Belly of a 15 g toy quadcopter: it holds the cell, steadies four motors and carries the propeller guard. Datum: middle of the board's underside.

- Motors at (±16, ±16): 6 mm cans, rear rims at z = -7.9. Two leads loop below each and rise to joints 4.2 mm toward the middle.
- Cell 18.5 (x) by 15 by 7.5 mm, with 2.6 mm of foam above it.
- On the diagonals, 14.3 mm out: 2.8 mm spigots reaching z = -1.0, and 1.2 mm screws from below.
- Skids bear at z = -2.8, with 1.2 mm pegs, 1 mm long, at (±11.8, ±11.8).
- Guard clips, inner radius 4.03 mm, slide up round each motor to z = -2 and are 2.4 mm tall. They are open toward the middle.
- Upper shell's nibs: 4.95 mm outward from each shaft, tops at z = 2.1.
- Switch lever at the tail (+y), z = -0.7, 1.5 mm travel.
- Lights to be seen from outside: an LED at each arm's tip and, under the board at (9.2, 3.2), the charging lamp.
- Clockwise propellers, at (-16, 16) and (16, -16), bear 0.7 mm pips; a like pip under each of their cages pairs them up.
- 1 m falls; 100,000 a year, tooled without side actions.

Both the nibs and the guard clips need snaps, so the shell is PP, injection moulded. Loops with bars 4.55 mm from the shaft spring over the nibs and hold by 0.4 mm.

Each motor stands in a cage of three posts. The side toward the middle stays open for the leads. A ledge at 7.9 mm bears on the can's rim, and the floor lies 1.2 mm lower to give the leads room. Two barbs per cage reach 4.75 mm, 0.7 mm past the clip's inner radius, and hold the guard up.

The tray is 10.8 mm deep: 7.5 for the cell, 2.6 for foam and 0.7 for its floor. Inside it measures 18.9 x 15.8 mm, and four slots vent it. The arms have 0.9 mm walls and are solid round screws and pegs.

Side actions are ruled out, so the windows, loops and barbs are formed where the mould halves meet, on faces sloped by about 3° beside the cage windows.

The part in build123d (millimetres):

```python
"""Lower shell."""

import functools
import math
from build123d import *

PITCH = 32  # between neighbouring shafts
ARM = PITCH / math.sqrt(2)  # from the middle to a shaft
WAIST = 10.3  # from the middle to each hollow flank
FLANK_R = 17.5  # radius of the flanks in plan
POD_R = 4.4  # pods, where they meet the board
ARM_END = ARM - 3  # the arms end inside the pods
DRAFT, SHUT_OFF, ROOT_R = 1, 3, 0.4  # of the mouldings; SHUT_OFF is the draft beside windows, and ROOT_R rounds inside corners
LEAD_IN, PLAY = 0.3, 0.2  # PLAY: between two mouldings
BOARD_T = 0.8
MOTOR_D, MOTOR_L = 6, 12
MOTOR_UP = 3.3  # the can's front face above the board
LEAD_TO = 4.2
SCREW_AT = 14.3  # along the arms
SCREW_CLEAR = 1.4
SPIGOT_D, SPIGOT_L = 2.8, 1.8  # the upper shell's screw bosses run on through the board: they locate it and the lower shell, and give 2 d of full thread
SPIGOT_HOLE = SPIGOT_D + PLAY
NIB_R = 4.95
NIB_H = 1.3
PAN_WALL = 0.9
PAN_H, PAN_DRAFT, PAN_EDGE = 2.8, 4, 1
TRAY_L, TRAY_W, TRAY_H, TRAY_WALL, TRAY_CORNER, TRAY_EDGE = 20.3, 17.2, 10.8, 0.7, 2.3, 1.3
VENT_L, VENT_W, VENT_PITCH, VENTS = 10, 1.6, 4.4, 4
RING_H = 2
CAGE_R, CAGE_BORE, CAGE_LEDGE_R = 4, MOTOR_D + 0.04, 2.5  # the bore is narrowest at the can's rear end
CAGE_LEDGE = MOTOR_L - MOTOR_UP - BOARD_T  # bears on the can's rim and keeps the can up against the upper shell
CAGE_FLOOR = CAGE_LEDGE + 1.2  # room for the leads
CAGE_H, POST_W = CAGE_FLOOR + PAN_WALL, 1.4  # the posts widen from their feet by SHUT_OFF
CAGE_EDGE, FOOT_D = 1.8, 1.4
BARB_R, BARB_L, BARB_ANGLE = 4.75, 3, 18
CATCH_IN, CATCH_OUT, CATCH_ANGLE = 4.55, 5.35, 84
CATCH_WINDOW, CATCH_BAR, CATCH_RAMP = 4.7, 1.3, 0.9
CATCH_Z = BOARD_T + NIB_H + PLAY  # the bar's underside
LIP_R, LIP_ANGLE = 5.55, 28
LEAD_SLOT_W, LEAD_SLOT_END = 2.2, LEAD_TO + 0.45
SOLDER_ROOM_L, SOLDER_ROOM_W, SOLDER_ROOM_H = 2.4, 2.8, 0.9  # over the motor leads' joints
LIGHT_W, LIGHT_H = 2.2, 1  # windows for the LED at each tip and for the charging lamp
COLLAR_H = 2.4
BARB_Z = -RING_H - COLLAR_H - PLAY
PEG_AT, PEG_D, PEG_L = 11.8, 1.2, 1  # locating pegs
PEG_HOLE, PEG_DEPTH = PEG_D + PLAY, PEG_L + PLAY
PIP_D = 0.7
PIP_H = 0.3
PIP_ON_CAGE = 1.5
ROTORS = {  # side in x, side in y, 1 anticlockwise from above, the blades' angle at rest
    "tail right": (1, 1, 1, 124), "tail left": (-1, 1, -1, 33), "nose left": (-1, -1, 1, 120), "nose right": (1, -1, -1, 56)}
LAMP_AT = (9.2, 3.2)
SWITCH_WINDOW_W, SWITCH_WINDOW_H = 8.6, 1.6
UNDER_BASE = (Align.CENTER, Align.CENTER, Align.MAX)


def slope(degrees):
    return math.tan(math.radians(degrees))


def at_pods():
    """The four shafts; at each, +x points outward along the arm."""
    return PolarLocations(ARM, 4, start_angle=45)


def at_screws():
    return PolarLocations(SCREW_AT, 4, start_angle=45)


def turned(profile, angle=360, rounded=()):
    """A polygon of (r, z) revolved through an angle about +x; rounded lists the corners that take the root radius."""
    with BuildPart() as body:
        with BuildSketch(Plane.XZ.rotated((0, 0, -angle / 2))) as side:
            Polygon(*profile, align=None)
            for corner in rounded:
                fillet(side.vertices().sort_by_distance(profile[corner])[0], ROOT_R)
        revolve(axis=Axis.Z, revolution_arc=angle)
    return body.part


def flank_edges(part):
    """The long edges between the hollow flanks and the face on top of or under them."""
    return part.edges().filter_by(lambda e: e.length > WAIST and abs((e @ 0.5).Z) > 0.5 and (e @ 0.5).length < ARM_END)


def drafted(plan, z0, z1, grow):
    """A prism that is the rectangle plan (length, width, corner) at z0, and wider by grow a side at z1."""
    length, width, corner = plan
    with BuildPart() as body:
        with BuildSketch(Plane((0, 0, z1), x_dir=(1, 0, 0), z_dir=(0, 0, z0 - z1))):
            if corner:
                RectangleRounded(length + 2 * grow, width + 2 * grow, corner + grow)
            else:
                Rectangle(length + 2 * grow, width + 2 * grow)
        extrude(amount=abs(z1 - z0), taper=math.degrees(math.atan(grow / abs(z1 - z0))))
    return body.part


def pan(inset=0.0):
    """The shallow cross under the board; inset gives the room inside it."""
    depth = PAN_H - inset
    with BuildPart() as body:
        Cylinder(ARM_END, depth, align=UNDER_BASE)
        with PolarLocations(WAIST + FLANK_R, 4):
            Cone(FLANK_R + inset + depth * slope(PAN_DRAFT), FLANK_R + inset, depth, align=UNDER_BASE, mode=Mode.SUBTRACT)
        fillet(flank_edges(body.part), max(PAN_EDGE - inset, 0.3))
    return body.part


def tray(inset=0.0):
    """The cell's tray."""
    with BuildPart() as body:
        add(drafted((TRAY_L - 2 * inset, TRAY_W - 2 * inset, TRAY_CORNER - inset), inset - TRAY_H, 0, (TRAY_H - inset) * slope(DRAFT / 2 + 0.1)))
        fillet(body.edges().group_by(Axis.Z)[0], TRAY_EDGE - inset)
    return body.part


def ring():
    return turned([(0, 0), (POD_R, 0), (POD_R - 0.04, -RING_H), (0, -RING_H)])


def catch_window():
    return drafted((4 * POD_R, CATCH_WINDOW, 0), CATCH_Z, -RING_H, 0.2)


@functools.cache
def catch():
    """The loop that snaps over a nib of the upper shell, with a lip for the fingernail."""
    top = CATCH_Z + CATCH_BAR
    with BuildPart() as loop:
        add(turned([(POD_R - 0.3, -RING_H), (CATCH_OUT - 0.1, -RING_H), (CATCH_OUT, 0), (CATCH_OUT - 0.03, top), (NIB_R + 0.1, top), (CATCH_IN, top - CATCH_RAMP),
                    (CATCH_IN - 0.03, 0), (POD_R - 0.3, 0)], CATCH_ANGLE))
        add(turned([(CATCH_OUT - 0.15, CATCH_Z), (LIP_R, CATCH_Z), (LIP_R - 0.03, top), (CATCH_OUT - 0.15, top)], LIP_ANGLE))
        add(catch_window(), mode=Mode.SUBTRACT)
    return loop.part


def cage_bars():
    """The two bars that a cage's posts and floor are cut from."""
    grow = CAGE_H * slope(SHUT_OFF)
    with BuildPart() as bars:
        with Locations((POD_R / 2, 0)):
            add(drafted((POD_R, POST_W, 0), -CAGE_H, 0, grow))
        add(drafted((POST_W, 2 * POD_R, 0), -CAGE_H, 0, grow))
    return bars.part


def cage():
    """A motor cage: ring, three posts with a floor and a foot, two barbs for the guard, and the loop catch."""
    with BuildPart() as pod:
        with BuildSketch(Plane.XZ.rotated((0, 0, 180))) as side:
            Polygon((0, 0), (CAGE_R, 0), (CAGE_R - 0.09, -CAGE_H), (0, -CAGE_H), align=None)
            fillet(side.vertices().group_by(Axis.Y)[0].sort_by(Axis.X)[-1], CAGE_EDGE)
        revolve(axis=Axis.Z)
        add(cage_bars(), mode=Mode.INTERSECT)
        add(ring())
        add(catch())
        add(turned([(0, -CAGE_H), (FOOT_D / 2, -CAGE_H), (FOOT_D / 2 - 0.05, 0.3 - TRAY_H), (FOOT_D / 2 - 0.3, -TRAY_H), (0, -TRAY_H)]))
        with PolarLocations(0, 2, start_angle=90):
            add(turned([(CAGE_R - 0.3, BARB_Z), (BARB_R, BARB_Z), (BARB_R - 0.02, BARB_Z - 0.4), (CAGE_R - 0.3, BARB_Z - BARB_L)], BARB_ANGLE))
    return pod.part


def lead_slot():
    """The way up for a motor's leads, and the room for their solder."""
    with BuildPart() as slot:
        with Locations((-LEAD_SLOT_END / 2, 0)):
            add(drafted((LEAD_SLOT_END, LEAD_SLOT_W, 0.5), -PAN_H, 0, 0.05))
        with Locations((-LEAD_TO, 0)):
            add(drafted((SOLDER_ROOM_L, SOLDER_ROOM_W, 0.4), -SOLDER_ROOM_H, 0, 0.03))
    return slot.part


def cage_room():
    """The room for a motor can and its leads, the LED's window, and the ways down to the barbs."""
    bore, back = CAGE_BORE / 2, CAGE_R - 0.06
    with BuildPart() as way:
        add(turned([(back - 0.03, 0), (CATCH_OUT + 0.3, 0), (CATCH_OUT, BARB_Z), (back, BARB_Z)], 2 * BARB_ANGLE))
        add(drafted((4 * POD_R, BARB_R * math.radians(BARB_ANGLE + 1), 0), BARB_Z, 0, -BARB_Z * slope(SHUT_OFF)), mode=Mode.INTERSECT)
    with BuildPart() as room:
        with Locations((POD_R - 1, 0)):
            add(drafted((3, LIGHT_W, 0), -LIGHT_H, 0, 0.04))
        add(ring(), mode=Mode.INTERSECT)
        add(turned([(0, 0), (bore + LEAD_IN + 0.05, 0), (bore + 0.08, -2 * LEAD_IN), (bore, -CAGE_LEDGE), (CAGE_LEDGE_R, -CAGE_LEDGE), (CAGE_LEDGE_R - 0.4, -CAGE_FLOOR), (0, -CAGE_FLOOR)], rounded=[5]))
        add(lead_slot())
        with PolarLocations(0, 2, start_angle=90):
            add(way.part)
    return room.part


def pip():
    return turned([(0, 0), (PIP_D / 2, 0), (PIP_D / 2 - 0.1, -PIP_H), (0, -PIP_H)])


@functools.cache
def lower_skin():
    with BuildPart() as skin:
        add(pan())
        add(tray())
        fillet(skin.edges(Select.NEW).filter_by(lambda e: (e @ 0.5).Z < -PAN_EDGE), ROOT_R)
        with at_pods():
            add(cage())
        with Locations(*[pod * Pos(PIP_ON_CAGE, 0, -CAGE_H) for pod, (_, _, hand, _) in zip(at_pods().local_locations, ROTORS.values()) if hand < 0]):
            add(pip())
        with GridLocations(2 * PEG_AT, 2 * PEG_AT, 2, 2):  # seats for the skids' pegs
            add(turned([(0, PEG_DEPTH - PAN_H), (PEG_HOLE / 2, PEG_DEPTH - PAN_H), (PEG_HOLE / 2, LEAD_IN - PAN_H), (PEG_HOLE / 2 + 0.1, -PAN_H), (0, -PAN_H)]), mode=Mode.SUBTRACT)
        with BuildSketch(Plane.XY.offset(-TRAY_H)):
            with GridLocations(VENT_PITCH, 0, VENTS, 1):
                SlotOverall(VENT_L, VENT_W, rotation=90)
        extrude(amount=TRAY_WALL, taper=2 * DRAFT, mode=Mode.SUBTRACT)
    return skin.part


@functools.cache
def lower_room():
    """All that is hollow from above."""
    with BuildPart() as room:
        add(pan(PAN_WALL))
        with at_screws():  # the arms are solid round the screws and the skids' pegs
            with Locations((POD_R - SPIGOT_HOLE / 2 - TRAY_WALL, 0)):
                add(drafted((2 * POD_R, 2 * POD_R, 0), 0, -PAN_H, 0.05), mode=Mode.SUBTRACT)
            Cone(SPIGOT_HOLE / 2, SPIGOT_HOLE / 2 + 0.04, SPIGOT_L - BOARD_T + PLAY, align=UNDER_BASE)
            Cone(SCREW_CLEAR / 2, SCREW_CLEAR / 2 + 0.03, PAN_H, align=UNDER_BASE)
        add(tray(TRAY_WALL))
        with at_pods():
            add(cage_room())
        with Locations((0, WAIST)):
            add(drafted((SWITCH_WINDOW_W, 3, 0), -SWITCH_WINDOW_H, 0, 0.1))
        with Locations((WAIST, LAMP_AT[1])):
            add(drafted((3, LIGHT_W, 0), -LIGHT_H, 0, 0.06))
    return room.part


@functools.cache
def make_lower_shell():
    with BuildPart() as shell:
        add(lower_skin())
        add(lower_room(), mode=Mode.SUBTRACT)
    return shell.part


result = make_lower_shell()
```
